A heated floor plate sits 7 mm above an aluminium deck in a sample chamber. Please design what goes between them to keep the heat out of the deck.

Dimensions are in mm from the optical axis. The plate measures 196 x 170, centred, and carries a foil heater 168 x 160 x 0.3 on its underside. It stands on four spacers, 7 in diameter, at (±90,±77).

A read head passes through the gap, from x −26 to 30 and y −16 to 14, with a photodiode behind it to y 20. Fibres and leads run forward from the head to a grommet 29 across, centred at (−6,−60), and must stay free.

The heater reaches about 65 °C and the deck may be 30 K cooler. There is no load. 600 a year.

Still air is the insulator here, and foam keeps it still. A 6 mm pad leaves 0.7 mm under the heater, so the plate rests on its spacers and not on the foam.

The pad is 168 x 170 mm. It covers the heater's whole width but stops 2.5 mm short of the spacers, so it needs no holes for them.

One window, from x −29 to 33 and y −76 to 26, takes the head, its photodiode, the leads and the grommet together. Separate openings would leave thin strips that tear and would have to be threaded over the fibres. The narrowest web left is 9 mm.

With foam of 0.04 W/mK, the remaining 0.022 m² passes 0.022 x 0.04 / 0.006 x 30 = 4.4 W. The shape is flat and of one thickness, so a steel-rule die cuts it in one stroke.

The part in CadQuery (millimetres):

```python
"""Floor insulation."""

import cadquery as cq

HEATER = (196, 170)
FOIL = (168, 160)
FLOOR_PAD_T = 6
FLOOR_PAD_WINDOWS = [(-29, 33, -76, 26)]

t = FLOOR_PAD_T
windows = FLOOR_PAD_WINDOWS

sheet = cq.Workplane("XY").rect(FOIL[0], HEATER[1]).extrude(t).edges("|Z").fillet(4)

for x0, x1, y0, y1 in windows:
    window = (
        cq.Workplane("XY")
        .center((x0 + x1) / 2, (y0 + y1) / 2)
        .rect(x1 - x0, y1 - y0)
        .extrude(t)
        .edges("|Z")
        .fillet(2)
    )
    sheet = sheet.cut(window)

result = sheet
```
